A robot's shoulder is relieved by three nested springs that pull a rod. I need the housing for them, 1,500 a year, painted, for a dusty hall.

Zero is the trunnion axis, forward is toward the arm. Two 45 mm pins point inward from supports whose inner faces are 160 mm either side of the centre plane; they are put in from outside once the housing is in place, and then screwed fast; the pins end 134 mm from the centre plane. The housing swings up to 17° up and down on them. The springs are 238, 186 and 144 mm outside. A 240 mm piston pushes them from behind; its back comes to -126 mm, its screw to -127, and the outer spring then reaches from -106 to 240 mm. Each inner spring ends 4 mm further forward than the one round it. The 40 mm rod leaves at the front, and its rod end comes back to 380 mm. The springs push with up to 28 kN. They must go in from the rear, and the housing weighs enough to need a hoist.

The springs push forward on the housing's floor and the trunnions hold it back, so the 28 kN runs through the barrel wall. Even at its thinnest, 266 mm outside over a 246 mm bore, that is only 3.5 MPa. Casting sets the wall, not strength, and ductile iron in sand suits the shape.

The bore is open at the rear as far as -132 mm, behind the piston. Eight M8 threads there take a lid. At the front the floor steps forward by 4 mm for each inner spring, which centres it.

A thick collar of 324 mm surrounds the trunnions. It is milled flat at 158 mm either side, 2 mm off the supports. Each flat has a blind 55 mm seat, 25 mm deep, for a bush; the pin reaches 24 mm into it, so at 14 kN a side the bush sees about 13 MPa. Four ribs lead from the collar into the barrel.

The nose holds a 50 mm seat for the rod's bush and wiper. Four 9 mm vents let the air move. They lie on a circle of 88 mm, inside the inner spring, and run from the nose's face at 305 mm to the innermost floor at 248 mm. On a circle of 174 mm they would open under the middle spring's wire, which covers the floor from 152 to 186 mm across.

An M12 thread on top, 22 mm deep, takes a lifting eye. It starts from a 35 mm flat, milled at 159 mm above the axis, as the eye's collar can't seat on a round surface. An M16 eye would be too long: its shank of 27 mm, with the tap's and the drill's run-out, asks for a hole of 37 mm, and from the flat to the bore there are only 36. An M12 eye has a shank of 20.5 mm and lifts 340 kg; the housing weighs about 80.

CAD program (CadQuery, mm):

```python
"""Balancer case."""

import math
import cadquery as cq

PITCH = {8: 1.25, 12: 1.75}
TAP_DRILL = {8: 6.8, 12: 10.2}
LEAD_IN = 1


def circle_of(pcd, count, start=0):
    return [polar(pcd / 2, start + 360 * k / count) for k in range(count)]


def polar(radius, angle):
    return radius * math.cos(math.radians(angle)), radius * math.sin(math.radians(angle))


TRUNNION_BUSH = (55, 25)
COLLAR, BARREL, BARREL_BORE, BARREL_REAR, COLLAR_FRONT, SPRING_FLOOR, BARREL_NOSE = 324, 266, 246, -132, 120, 240, 305
COLLAR_FLAT = 158
LID_HOLES = circle_of(280, 8, 22.5)
VENTS = circle_of(88, 4, 45)  # inside the inner spring
EYE_FLAT = (35, 159)  # diameter, height above the axis
BARREL_RIB, BARREL_RIBS = (18, 156), 4  # width, radius at the collar
ROD = 40
ROD_BUSH = (50, 40)
BUSH_SEAT = 50
SPRINGS = {"Outer spring": (238, 22, 5, 500), "Middle spring": (186, 17, 7.25, 520), "Inner spring": (144, 14, 9.5, 520)}
SPRING_STEP = 4


def turned(plane, rows):
    """Revolves rows of (diameter, height) about the plane's normal."""
    solid = cq.Workplane("XZ").polyline([(d / 2, h) for d, h in rows]).close().revolve(360, (0, 0, 0), (0, 1, 0))
    return cq.Workplane(obj=solid.val().moved(plane.location))


def seat(plane, d, depth, lead_in=LEAD_IN):
    """A bore with a lead-in at its mouth."""
    return turned(plane, [(0, 0), (d + 2 * lead_in, 0), (d, lead_in), (d, depth), (0, depth)])


def tapped(plane, d, depth):
    """A blind thread, drilled three pitches deeper."""
    core, drill = TAP_DRILL[d], depth + 3 * PITCH[d]
    return turned(plane, [(0, 0), (d, 0), (d, depth), (core, depth), (core, drill), (0, drill + 0.3 * core)])


def disc(d, x0, x1):
    return cq.Workplane("YZ", origin=(x0, 0, 0)).circle(d / 2).extrude(x1 - x0)


# (along the axis, radius, corner radius)
profile = [
    (BARREL_REAR, 0, 0),
    (BARREL_REAR, COLLAR / 2 + 3, 6),
    (COLLAR_FRONT, COLLAR / 2 - 3, 10),
    (COLLAR_FRONT, BARREL / 2 + 5, 5),
    (SPRING_FLOOR + 12, BARREL / 2, 20),
    (BARREL_NOSE - 32, 59, 10),
    (BARREL_NOSE, 56, 3),
    (BARREL_NOSE, 0, 0),
]
outline = cq.Sketch().polygon([(x, y) for x, y, _ in profile + profile[:1]])
for x, y, r in profile:
    if r:
        outline = outline.vertices(cq.selectors.NearestToPointSelector((x, y, 0))).fillet(r).reset()

case = cq.Workplane("XY").placeSketch(outline).revolve(360, (0, 0, 0), (1, 0, 0))

rib = (
    cq.Workplane("XY")
    .polyline([
        (COLLAR_FRONT - 10, BARREL_BORE / 2),
        (COLLAR_FRONT - 10, BARREL_RIB[1]),
        (SPRING_FLOOR - 10, BARREL / 2 + 4),
        (SPRING_FLOOR - 4, BARREL_BORE / 2),
    ])
    .close()
    .extrude(BARREL_RIB[0] / 2, both=True)
    .edges("|Z")
    .edges(">>X[-2]")
    .fillet(4)
)
for k in range(BARREL_RIBS):
    case = case.union(rib.rotate((0, 0, 0), (1, 0, 0), 360 * (k + 0.5) / BARREL_RIBS))

case = case.intersect(cq.Workplane("XY").box(2 * COLLAR, 2 * COLLAR_FLAT, 2 * COLLAR))
for side in (1, -1):
    case = case.cut(seat(cq.Plane((0, side * COLLAR_FLAT, 0), (1, 0, 0), (0, -side, 0)), *TRUNNION_BUSH))

case = case.cut(disc(BARREL_BORE, BARREL_REAR, SPRING_FLOOR).faces(">X").edges().fillet(4))
for k, (outside, *_) in list(enumerate(SPRINGS.values()))[1:]:
    case = case.cut(disc(outside + 3, SPRING_FLOOR, SPRING_FLOOR + k * SPRING_STEP))
case = case.cut(seat(cq.Plane((BARREL_NOSE, 0, 0), (0, 1, 0), (-1, 0, 0)), ROD_BUSH[0], BUSH_SEAT))
case = case.cut(disc(ROD + 4, SPRING_FLOOR, BARREL_NOSE))

vents = (
    cq.Workplane("YZ", origin=(BARREL_NOSE, 0, 0))
    .pushPoints(VENTS)
    .circle(9 / 2)
    .extrude(SPRING_FLOOR + 2 * SPRING_STEP - BARREL_NOSE)
)
case = case.cut(vents)

eye_flat = cq.Workplane("XY", origin=(0, 0, EYE_FLAT[1])).circle(EYE_FLAT[0] / 2).extrude(COLLAR / 2 + 4 - EYE_FLAT[1])
case = case.cut(eye_flat)
case = case.cut(tapped(cq.Plane((0, 0, EYE_FLAT[1]), (1, 0, 0), (0, 0, -1)), 12, 22))  # for a lifting eye
for y, z in LID_HOLES:
    case = case.cut(tapped(cq.Plane((BARREL_REAR, y, z), (0, 1, 0), (1, 0, 0)), 8, 18))

result = case
```
